- Upper support for the two folding blades of a drone's propeller.
- Datum: the rotor's axis, and the top of the hub's middle block (44 × 50 mm), on which this part rests.
- Two M8 blade bolts stand 50 mm either side of the axis. Each passes through a steel bush, 11.9 mm outside, whose end stands 1.1 mm above the datum face.
- Round each bush a 40 mm friction washer lies 0.2 mm below the datum face. A disc spring on it, 25 mm across and 1.6 mm high when free, must be pressed to 1.3 mm.
- Each blade pulls outward with 5.5 kN at 2,150 rpm; the hub below takes half.
- Spinning mass should be low. Spray and dust reach it.
- Needed: 1,200 a year.

Without an upper support each blade bolt would stand out from the hub like a cantilever. This plate holds its top end and takes about 2.75 kN per blade.

It is 6 mm of 7075-T6, milled flat. The ends are 40 mm wide and rounded to cover the washers; the waist narrows to 30 mm. With the recess in its top, the waist keeps 126 mm², so the pull puts about 22 MPa on it. The recess, 18 × 62 mm and 3 mm deep, takes out about 9 g.

Underneath, each bolt hole has a 25.5 mm seat, 1.1 mm deep. The bush bears on its floor, so the bolt clamps metal to metal. The seat and the 0.2 mm gap leave the spring its 1.3 mm. The bolt holes are 8.2 mm, a close fit, since they locate the blades.

The part in OpenSCAD (millimetres):

```openscad
// Hub plate.

$fn = 96;
eps = 0.01;

hub_top_t = 6;
blade_at = 50;
spring_seat = [25.5, 1.1];  // diameter, depth

blade_bolts = [[0, -blade_at], [0, blade_at]];

tip = blade_at + 22;
width = 40;
tip_r = 19;
waist_r = 8;

module rounded_rect(w, h, r) {
    offset(r = r)
        square([w - 2 * r, h - 2 * r], center = true);
}

// One side of the waist, from x = 15 out past the edge of the plate.
module waist_cut() {
    polygon([[15, -22], [25, -38], [25, 38], [15, 22]]);
}

module plate_outline() {
    // inner corners, then outer corners of the waist
    offset(r = -waist_r) offset(delta = waist_r)
        offset(r = waist_r) offset(delta = -waist_r)
            difference() {
                rounded_rect(width, 2 * tip, tip_r);
                waist_cut();
                mirror([1, 0]) waist_cut();
            }
}

module holes(d, places, z0, z1) {
    for (at = places)
        translate([at[0], at[1], z0])
            cylinder(d = d, h = z1 - z0);
}

difference() {
    linear_extrude(hub_top_t)
        plate_outline();
    translate([0, 0, hub_top_t - 3])
        linear_extrude(3 + eps)
            rounded_rect(18, 62, 6);
    holes(8.2, blade_bolts, -eps, hub_top_t + eps);
    holes(spring_seat[0], blade_bolts, -eps, spring_seat[1]);
}
```
